- Job: close the front of an outdoor electrical box, rain-tight to IP65, and open by hand to 120° or more.
- Datum: centre of the joint plane; x right, y up, z forward (mm).
- Base: flange 250 x 350 at z 0. A tongue, 1.8 wide at the tip and 6.4 high, runs 4.3 inside that outline.
- Seal: 5 mm sponge cord, to be pressed to 3.1 over the tongue; it pushes back with 200 N in all.
- Hinges: 3.3 mm pins on x -131, z 0, at y ±115. Base knuckles are 20 long; the pins are 48 long under the head, and the first 12 of that is knurled to 3.75, to grip in the lid.
- Latches: a 2 mm wire bar, straight for 23.5, pulls back and outward at x 120.5, y ±115, its centre at z 13; up to 150 N each.
- Padlock or seal: 5 mm hole at (128.3, -55.5), matching one in the base.
- Sunlight, -30 to 70 °C; 20,000 a year.

Four points, at least 230 mm apart, have to press a seal evenly all round. A flat 2.5 mm sheet would bow between them, so the middle rises 20 mm above the flange and its side walls act as beams. The lid is moulded in UV-stabilised PC-ABS V0, with 2.5 mm walls.

The groove floor lies at z 9.5, which leaves 3.1 mm over the tongue. The groove is 4.1 mm wide there, so the 5 mm cord holds itself in. The outer rim lands on the base and limits the squeeze.

Each hinge has two lugs with 0.3 mm of play to the knuckle, stiffened by 2.8 mm ribs that run into the raised face. Slides form the pin holes.

The latch wire lies on the flange, in a trough between the raised face and a hook 21 mm long and 4 mm high, so it can't slip outward. A 3 mm thick tab serves as grip and carries the lock hole.

The part in CadQuery (millimetres):

```python
"""Lid, drawn with z from the box's back: the joint plane, z 0 in the brief, is at z 118 here."""

from math import radians, tan
import cadquery as cq

WIDTH, HEIGHT, DEPTH = 250, 350, 150
CORNER = 10
FACE_CORNER = 12
WALL = 2.5
RIM = 2
ROOT_R = 0.7
PLAY = 0.3
DRAFT = 1.5
RIB_DRAFT = 1
JOINT = 118
FLANGE_FRONT = 130
FACE_INSET = 6.6
EDGE_R = 4
FLANGE_R = 3
TAB_Y, TAB_LENGTH, TAB_OUT, TAB_T, TAB_R, TAB_ANGLE = -29.5, 68, 8.3, 3, 6, 30
LOCK, LOCK_D = (128.3, -55.5), 5
SEAL_INSET = 4.3
GROOVE_DEPTH = 4.5
GROOVE_FLOOR = FLANGE_FRONT - WALL
STATIONS = (115, -115)
HINGE_X, KNUCKLE_R, KNUCKLE, HINGE_LENGTH = -131, 5, 20, 49
HINGE_RIB = 2.8
RIB_FRONT = 134
PIN_HOLE = 3.5
HOOK_X, HOOK_T, HOOK_LENGTH = 123.5, 2.2, 21


def level(x, y, z0, z1):
    """The plane through (x, y, z0) that faces z1."""
    return cq.Plane((x, y, z0), (1, 0, 0), (0, 0, z1 - z0))


def block(x, y, z0, z1, w, h, r, draft=RIB_DRAFT):
    """A rounded block, w x h at z0, that narrows towards z1."""
    outline = cq.Sketch().rect(w, h).vertices().fillet(r)
    return cq.Workplane(level(x, y, z0, z1)).placeSketch(outline).extrude(abs(z1 - z0), taper=draft)


def tier(inset, z0, z1, corner=CORNER):
    """One step of the enclosure's outline."""
    return block(0, 0, z0, z1, WIDTH - 2 * inset, HEIGHT - 2 * inset, corner - inset, DRAFT)


def lug(section, length, draft=RIB_DRAFT, reach=DEPTH - JOINT):
    """An upright lug whose ends have draft both ways from the parting."""
    end = length / 2 - reach * tan(radians(draft))
    envelope = (
        cq.Workplane("YZ")
        .polyline([(-end, JOINT - reach), (end, JOINT - reach), (length / 2, JOINT),
                   (end, JOINT + reach), (-end, JOINT + reach), (-length / 2, JOINT)])
        .close()
        .extrude(WIDTH, both=True)
    )
    return cq.Workplane("XZ").placeSketch(section).extrude(length, both=True).intersect(envelope)


side = WIDTH / 2
inner_rib, outer_rib = (KNUCKLE + HINGE_RIB) / 2 + PLAY, (HINGE_LENGTH - HINGE_RIB) / 2
barrel = (
    cq.Sketch()
    .push([(HINGE_X, JOINT)])
    .circle(KNUCKLE_R)
    .reset()
    .polygon([(HINGE_X, JOINT), (1 - side, JOINT), (1 - side, JOINT + WALL),
              (HINGE_X, JOINT + WALL), (HINGE_X, JOINT)])
    .clean()
)
rib = (
    cq.Sketch()
    .push([(HINGE_X, JOINT)])
    .circle(KNUCKLE_R)
    .reset()
    .polygon([(HINGE_X, JOINT), (FACE_INSET + 1 - side, JOINT), (FACE_INSET + 1 - side, RIB_FRONT),
              (1.5 - side, RIB_FRONT), (HINGE_X - 0.8 * KNUCKLE_R, JOINT + 0.6 * KNUCKLE_R),
              (HINGE_X, JOINT)])
    .clean()
)

root = TAB_LENGTH / 2 + TAB_OUT * tan(radians(TAB_ANGLE))
half = [(TAB_OUT, TAB_LENGTH / 2), (-0.4, root), (-0.4, root + TAB_R), (-TAB_T, root + TAB_R)]
points = [(x, -y) for x, y in reversed(half)] + half
tab_outline = (
    cq.Sketch()
    .polygon(points + points[:1])
    .vertices(cq.selectors.BoxSelector((-1, -root - 1, -1), (TAB_OUT + 1, root + 1, 1)))
    .fillet(TAB_R)
)
lock_hole = cq.Workplane("XY", origin=(*LOCK, JOINT)).circle(LOCK_D / 2).extrude(TAB_T)
tab = (
    cq.Workplane("XY", origin=(side, TAB_Y, JOINT))
    .placeSketch(tab_outline)
    .extrude(TAB_T)
    .cut(lock_hole)
    .faces(">Z").edges().fillet(ROOT_R)
)

hook = (
    block(HOOK_X, 0, GROOVE_FLOOR, RIB_FRONT, HOOK_T, HOOK_LENGTH, 1)
    .faces(">Z").edges().fillet(ROOT_R)
)

# flange and raised face
flange = tier(0, JOINT, FLANGE_FRONT).faces(">Z").edges().fillet(FLANGE_R)
face = tier(FACE_INSET, FLANGE_FRONT, DEPTH, FACE_CORNER).faces(">Z").edges().fillet(EDGE_R)
face_root = cq.selectors.BoxSelector(
    (FACE_INSET - 1 - side, FACE_INSET - 1 - HEIGHT / 2, FLANGE_FRONT - 1),
    (side - FACE_INSET + 1, HEIGHT / 2 - FACE_INSET + 1, FLANGE_FRONT + 1),
    boundingbox=True,
)
lid = flange.union(face).edges(face_root).fillet(ROOT_R)

# ribbed hinge lugs and latch hooks
barrel_lug = lug(barrel, outer_rib - inner_rib)
rib_lug = lug(rib, HINGE_RIB)
for y in STATIONS:
    for s in (-1, 1):
        lid = lid.union(barrel_lug.translate((0, y + s * (inner_rib + outer_rib) / 2, 0)))
        for at in (inner_rib, outer_rib):
            lid = lid.union(rib_lug.translate((0, y + s * at, 0)))
    lid = lid.union(hook.translate((0, y, 0)))
pin_hole = (
    cq.Workplane("XZ", origin=(HINGE_X, 0, JOINT))
    .circle(PIN_HOLE / 2)
    .extrude(HEIGHT / 2, both=True)
)
lid = lid.cut(pin_hole)

# grip tab with the lock hole
lid = lid.union(tab)

# gasket groove and inside
inside = (
    tier(FACE_INSET + WALL - PLAY, JOINT, DEPTH - WALL, FACE_CORNER)
    .faces(">Z").edges().fillet(EDGE_R - WALL)
)
result = (
    lid.cut(tier(RIM, JOINT, GROOVE_FLOOR))
    .union(tier(2 * SEAL_INSET - RIM - 0.25, GROOVE_FLOOR, GROOVE_FLOOR - GROOVE_DEPTH))
    .cut(inside)
)
```
